The perforated floor plate of a hardening furnace needs a low upstand along each long side, so that a charge pushed sideways stops before it catches the wall of the surrounding air box.

Requirements for one upstand:

- The floor plate is 604 wide, 764 long and 3 thick. It must stay flat and usable over its full 604.
- The air box is 610 wide inside. Plate and both upstands must slide in together, with some play left.
- The plate rests on bearers that run the full width of the box, so nothing may reach below its underside.
- A charge 650 long may be pushed against the upstand by hand with 200 N, up to 20 above the plate's top.
- It sees 850 °C in air and must grow with the plate, which is of stainless 310.
- We need 120 a year.

Folding up the plate's own edges would put a bend radius inside the 604 that must stay flat. The upstand is therefore a separate flat strip, set against the plate's side and welded to it from below. The seam goes 1.5 deep, as much as the strip is thick, and is ground flush with the underside: a bead left standing would lift the floor off its bearers and catch on them on the way in. The strip is laser-cut from stainless 310, the plate's own material, so both grow alike.

The strip is 1.5 thick. Two of them make the floor 607 wide, with 1.5 of play on each side in the 610 box. Strips of 3, like the plate, would use up all the play.

It is as long as the plate, 764, and 25 high. Its lower edge is flush with the plate's underside, so the floor still lies flat on its bearers, and 22 stands above the top. A push of 200 N acts 23 above the weld: 200 x 23/(650 x 1.5²/6) = 19 MPa. If the strip gives way further, the box wall backs it after 3 mm at most.

The model, in FreeCAD:

```python
"""Floor edge, drawn lying flat: x is its length, y its height and z its thickness. The origin is at the middle of length and height, so the plate's underside is at y = -12.5."""

import FreeCAD as App
import Part
from FreeCAD import Vector

COLLAR_D = 114
COLLAR_PROUD = 8
BRICK_H = 114
FLOOR_ROWS = 6
ROOM_Y0 = COLLAR_D - COLLAR_PROUD
ROOM_Y1 = ROOM_Y0 + FLOOR_ROWS * BRICK_H
BOX_GAP = 5
BOX_Y0, BOX_Y1 = 20, ROOM_Y1 - BOX_GAP
BOX_L = BOX_Y1 - BOX_Y0
HEARTH_EDGE, HEARTH_EDGE_T = 25, 1.5  # height and thickness; welded on, so that the floor plate is flat right up to its upstands
HEARTH_L = BOX_L - 1
length = HEARTH_L
width = HEARTH_EDGE
t = HEARTH_EDGE_T

flat = Part.makeBox(length, width, t, Vector(-length / 2, -width / 2, 0))

result = flat
Part.show(result)
```
